A robot's 6 kg battery slides into its back and needs something to rest on and be guided by. 100 robots a year.

Measure from the middle between two upright frame plates, y backward, and from the lower edge of the rear plate's window (z = 0).
- Rear plate: y = 38 to 46, window 168 mm wide. Its lower edge has M4 threads at x = ±60, y = 42.
- Front plate: its inner face is y = -38, with M4 threads at x = ±60, z = 14.
- Pack: 150 wide, 116 deep, 194 high, with its edges from front to back rounded by 6 mm. When home it reaches from y = -33 to 83. Two grooves, 10 wide and 3 deep, run along its underside at x = ±60.
- The pack must sit 2 mm above the window's edge, within 0.25 mm: two M4 screws then hold it to the rear plate by a lug of its own.
- It must go in by feel, from behind, and bear the jolts of walking.

A tray bent from one piece of 2 mm 5052 sheet does all of this, and needs no tool of its own at this volume.

The floor rests on the window's edge and puts the pack 2 mm above it. Both sides are bent up into rails 24 mm high. They stand 151 mm apart, 0.5 mm clear of the pack on each side. The tray reaches 30 mm behind the rear plate: the pack's front end is set down there, its rounded lower edges settle between the rails, and it is pushed home.

At the front two tabs, 16 mm wide, are bent up against the front plate. The window's edge bears most of the pack, so each tab carries about 6 N at rest over 10 mm, or 6 MPa, which leaves plenty for jolts.

Four M4 button screws hold the tray. The floor's heads run in the pack's grooves, and those on the tabs end just short of its front. All bends have a 2 mm inside radius. The tabs are bent first, then the rails.

The part in CadQuery (millimetres):

```python
"""Battery cradle. A tray with two rails, and two tabs for the front plate. The lower edge of the rear plate's window is at z = 1028 here."""

import cadquery as cq

SIDES = {1: "left", -1: "right"}
CLEAR = {2: 2.4, 3: 3.4, 4: 4.5, 5: 5.5, 6: 6.6, 8: 9}
PLATE_Y = (38, 46)
BATTERY, CRADLE_Z, CRADLE_T = (150, 116, 194), 1028, 2

PLATE_MID = sum(PLATE_Y) / 2
BATTERY_Z = CRADLE_Z + CRADLE_T
CRADLE_BOLTS = [(s * 60, PLATE_MID) for s in SIDES]
CRADLE_HALF, CRADLE_SIDE, CRADLE_TAB, CRADLE_BEND, CRADLE_Y = BATTERY[0] / 2 + 0.5 + CRADLE_T, 24, (52, 68), 2, (-28, 76)
CRADLE_TAB_BOLTS = [(s * 60, CRADLE_Z + 14) for s in SIDES]

t, inside, outside, front = CRADLE_T, CRADLE_BEND, CRADLE_BEND + CRADLE_T, -PLATE_Y[0]
length = CRADLE_Y[1] - CRADLE_Y[0]
tab_width = CRADLE_TAB[1] - CRADLE_TAB[0]

tray_space = (
    cq.Workplane("XY", origin=(0, CRADLE_Y[0], BATTERY_Z))
    .box(2 * (CRADLE_HALF - t), length, CRADLE_SIDE - t, centered=(True, False, False))
    .edges("|Y and <Z")
    .fillet(inside)
)
tray = (
    cq.Workplane("XY", origin=(0, CRADLE_Y[0], CRADLE_Z))
    .box(2 * CRADLE_HALF, length, CRADLE_SIDE, centered=(True, False, False))
    .edges("|Y and <Z")
    .fillet(outside)
    .cut(tray_space)
)

tab_space = (
    cq.Workplane("XY", origin=(CRADLE_TAB[0], front + t, BATTERY_Z))
    .box(tab_width, -front - t, CRADLE_SIDE - t, centered=False)
    .edges("<Y and <Z")
    .fillet(inside)
)
tab = (
    cq.Workplane("XY", origin=(CRADLE_TAB[0], front, CRADLE_Z))
    .box(tab_width, -front, CRADLE_SIDE, centered=False)
    .edges("<Y and <Z")
    .fillet(outside)
    .cut(tab_space)
)

# Clearance holes
bolts = (
    cq.Workplane("XY", origin=(0, 0, CRADLE_Z))
    .pushPoints(CRADLE_BOLTS)
    .circle(CLEAR[4] / 2)
    .extrude(t)
)
tab_bolts = (
    cq.Workplane("XZ", origin=(0, front, 0))
    .pushPoints(CRADLE_TAB_BOLTS)
    .circle(CLEAR[4] / 2)
    .extrude(-t)
)

result = tray.union(tab).union(tab.mirror("YZ")).cut(bolts).cut(tab_bolts)
```
